- An M10 bolt clamps a mast's pedestal to a hollow deck tube. This part keeps the bolt from squeezing the tube flat.
- The deck tube is 50 wide and 80 high, with 4 mm walls. The bolt passes vertically through its middle.
- The bolt's hexagon head, 16 across flats, bears from below. The pedestal's 6 mm flange lies on top.
- Clamping force is about 27 kN.
- The deck tube will be drilled to suit the part, which is welded in.
- Water must not get into the deck tube.
- Quantity: 240 a year.

The deck tube's 4 mm wall spans 42 mm between its sides and would cave in under 27 kN, so the force needs a straight path from flange to bolt head.

A sleeve of 18 mm outside and 11 mm bore has 159 mm² of section. The clamping force loads it to 27,000 / 159 = 170 MPa, below the 235 MPa yield of plain S235. The bore clears the M10 bolt, and the 18 mm face supports the head right across its 16 mm flats.

It is 80 mm long, flush with both faces of the deck tube, so it takes the load as soon as the bolt is tightened. Welding it in at both ends also seals the deck tube. The weld must not stand proud under the flange or the bolt head, so the deck tube's holes are countersunk 2 mm deep to hold it, and it is ground flush. It is simply sawn from tube.

The model, in OpenSCAD:

```openscad
// Crush tube. Takes the pull of a foot bolt through the deck's tube.

$fn = 96;

clear_m10 = 11;
deck_tube = [50, 80, 4];
crush_d = 18;

bore = clear_m10;
outside = crush_d;
length = deck_tube[1];

eps = 0.01;

difference() {
    cylinder(d = outside, h = length);
    translate([0, 0, -eps])
        cylinder(d = bore, h = length + 2 * eps);
}
```
